Along the front and rear edges of a cabinet frame, top and bottom, a folded pan forms the outer half of each member; the part wanted here closes it into a box and gives fitters a place for 5.5 mm tapping screws and cable ties at every 25 mm. Taking y inward from the seal line and z from the frame's outer face, it meets the pan's sealing lip at z 19 and the pan's floor at z 1.5, lines up with the posts' perforated faces at y 12, and may reach y 55 and z 38; the posts stand 712 mm apart. It lies inside the sealed room, carries a few light cables besides stiffening the frame, and is needed 1,200 times a year.

Closing the box and offering fixings are the two tasks, and a perforated channel does both. It is laser-cut from 1.5 mm DC01 steel, folded, and powder-coated with the welded frame. The yearly length is 1,200 x 0.712 m = 0.85 km, which does not pay for forming rolls, and the laser cuts the holes in the same pass as the outline.

The legs are unequal because the pan is stepped: the front one is 19 mm high and stands on the lip, the back one is 36.5 mm and stands on the floor. The web between them is 43 mm wide.

The front leg has 28 holes of 4.4 mm for the tapping screws. Web and back leg each have 28 windows of 10 x 12 mm, through which a tie can loop; 15 mm of steel stays between neighbours. All these openings are harmless to the seal, since the rail lies behind the lip.

The part in FreeCAD (millimetres):

```python
"""Width rail."""

import FreeCAD as App
import Part
from FreeCAD import Vector

BAY_W = 800
SHEET = 1.5  # frame sections and panels
POST_W, POST_D, RAIL_H = 44, 55, 38
LIP_IN = 19  # from a member's inner face to its sealing lip
FACE_Y = 12
OPENING_W = BAY_W - 2 * POST_W
GRID, ROW_IN, INNER_ROW_Y = 25, 11.5, 33  # cabinet frame: holes at 25
PILOT = 4.4
SQUARE_L, SQUARE_W = 10, 12


def row(count, pitch):
    return [pitch * (k - (count - 1) / 2) for k in range(count)]


def long_edges(shape, z):
    """Edges over the whole length of the rail at height z."""
    return [e for e in shape.Edges
            if abs(e.Length - OPENING_W) < 1e-4 and abs(e.CenterOfMass.z - z) < 1e-4]


# Perforated face, inner wall and back, from the shell's lip to one thickness from its outside
outline = [
    (FACE_Y, RAIL_H - LIP_IN),
    (FACE_Y, RAIL_H),
    (POST_D, RAIL_H),
    (POST_D, SHEET),
    (POST_D - SHEET, SHEET),
    (POST_D - SHEET, RAIL_H - SHEET),
    (FACE_Y + SHEET, RAIL_H - SHEET),
    (FACE_Y + SHEET, RAIL_H - LIP_IN),
]
points = [Vector(-OPENING_W / 2, y, z) for y, z in outline]
section = Part.Face(Part.makePolygon(points + points[:1]))
rail = section.extrude(Vector(OPENING_W, 0, 0))

# Bends, at an inside radius of one thickness
rail = rail.makeFillet(2 * SHEET, long_edges(rail, RAIL_H))
rail = rail.makeFillet(SHEET, long_edges(rail, RAIL_H - SHEET))

places = row(OPENING_W // GRID, GRID)
cuts = []
for x in places:
    # Pilot hole in the perforated face
    cuts.append(Part.makeCylinder(PILOT / 2, SHEET, Vector(x, FACE_Y, RAIL_H - ROW_IN), Vector(0, 1, 0)))
    # Window in the inner wall
    cuts.append(Part.makeBox(SQUARE_L, SQUARE_W, SHEET,
                             Vector(x - SQUARE_L / 2, INNER_ROW_Y - SQUARE_W / 2, RAIL_H - SHEET)))
    # Window in the back
    cuts.append(Part.makeBox(SQUARE_L, SHEET, SQUARE_W,
                             Vector(x - SQUARE_L / 2, POST_D - SHEET, RAIL_H - ROW_IN - 2 - SQUARE_W / 2)))

result = rail.cut(cuts)
Part.show(result)
```
